Design the trough for a cable chain beside a robot track. Three identical pieces in line, at 2,090 mm pitch, hold the lower run, which is 180 mm wide and 65 high. Measure x from the chain's centre and y from the trough's near end.

- Two 60 mm support bars cross below at y 420 and 1,680, with M6 threads at x −35, 45 and 112. In the second and third piece the last also holds a guide wall inside the trough, whose foot covers x 94 to 126.
- There another guide wall stands outside, against the side at x −96.
- In the third piece a connector is screwed down at x −48 and 82, y 1,920, with M6. Two glide bars need M6 at x ±81, y 1,755 and 2,045. An M8 earth stud goes at x −53, y 2,030; the frame takes its earth from it, through the trough and the screws in the support bars.

Both chain runs together weigh about 104 N/m. Our brake takes 2.5 m. 120 a year.

This is a folded channel in 2 mm S235: two bends, no welds. Strength doesn't set the gauge. Between supports 1,260 mm apart the chain causes 104 × 1.26² / 8 = 21 N m, under 2 MPa in this section.

The width follows from what lies inside. One wall stands 4 mm from the chain, so that its outside is at x −96 for the outer guide wall. The other clears the inner guide wall's foot by 2 mm. That makes 226 mm outside, off centre to the chain. The sides are 105 mm high, well over the 65 mm chain, so the lower run can't climb out.

I make each piece 2,089.5 mm long, which leaves half a millimetre at each joint and fits the brake. All three get every hole, though only the last uses those for connector, glide bars and earth; one blank is worth more than a few spare holes. The M6 holes are 6.6 mm and the earth hole 9 mm. The flat blank's edges are brushed round before folding, and the tray is painted, with the metal left bare round the earth hole and under the two screw heads at x −35 and 45, y 420. The frame takes its earth through those screws, so the bars' threads must be free of paint as well.

CAD program (FreeCAD, mm):

```python
"""Tray. x = 0 is the middle of its width, so that the chain's centre lies at x = -17; y = 0 is its near end, and z = 0 its underside."""

import FreeCAD as App
import Part
from FreeCAD import Vector

CLEAR = {3: 3.4, 4: 4.5, 5: 5.5, 6: 6.6, 8: 9, 10: 11, 12: 13.5, 16: 17.5, 24: 26}
TRAYS, TRAY_L, TRAY_Y, TRAY_X, TRAY_W, TRAY_H, TRAY_T = 3, 2090, 100, 702, 226, 105, 2
TRAY_HOLES = [(x, y) for y in (420, 1680) for x in (-52, 28)]
FEED_AT = 1920
FEED_HOLES, TRAY_EARTH = [(x, FEED_AT) for x in (-65, 65)], (-70, FEED_AT + 110)
CHAIN_X = 685
CHAIN_W = 180
CHAIN_SIDE = 18
CHAIN_FIXED = TRAY_Y + (TRAYS - 1) * TRAY_L + TRAY_HOLES[-1][1]
CHAIN_PLAY = 4
TROUGH_W = CHAIN_W + 2 * CHAIN_PLAY
WALL_HOLE = 18
GLIDE_Y = CHAIN_FIXED + 35
GLIDE_SCREWS = (40, 330)


def holes(points, d, depth):
    """Plain holes that go up from the underside."""
    return [Part.makeCylinder(d / 2, depth, Vector(x, y, 0)) for x, y in points]


def rounded(half, length, height, z, radius):
    """A block from z up, with its two long lower edges rounded."""
    block = Part.makeBox(2 * half, length, height, Vector(-half, 0, z))
    edges = [e for e in block.Edges
             if abs(e.CenterOfMass.z - z) < 0.01 and abs(abs(e.CenterOfMass.x) - half) < 0.01]
    return block.makeFillet(radius, edges)


WALL_XS, SUPPORT_YS = (-TRAY_W / 2, CHAIN_X + TROUGH_W / 2 - TRAY_X), [y for _, y in TRAY_HOLES[::2]]
WALL_SCREW_XS = (WALL_XS[0] - WALL_HOLE, WALL_XS[1] + WALL_HOLE)
TRAY_WALL_HOLES = [(WALL_SCREW_XS[1], y) for y in SUPPORT_YS]
GLIDE_AT, GLIDE_XS = GLIDE_Y - TRAY_Y - (TRAYS - 1) * TRAY_L, [CHAIN_X + side * (CHAIN_W - CHAIN_SIDE) / 2 - TRAY_X for side in (-1, 1)]
TRAY_GLIDE_HOLES = [(x, GLIDE_AT + y) for x in GLIDE_XS for y in GLIDE_SCREWS]
TRAY_FLOOR_HOLES = TRAY_HOLES + FEED_HOLES + TRAY_WALL_HOLES + TRAY_GLIDE_HOLES

half = TRAY_W / 2
outside = rounded(half, TRAY_L - 0.5, TRAY_H, 0, 2 * TRAY_T)
inside = rounded(half - TRAY_T, TRAY_L - 0.5, TRAY_H, TRAY_T, TRAY_T)
tray = outside.cut(inside)
tray = tray.cut(holes(TRAY_FLOOR_HOLES, CLEAR[6], TRAY_T) + holes([TRAY_EARTH], CLEAR[8], TRAY_T))

result = tray
Part.show(result)
```
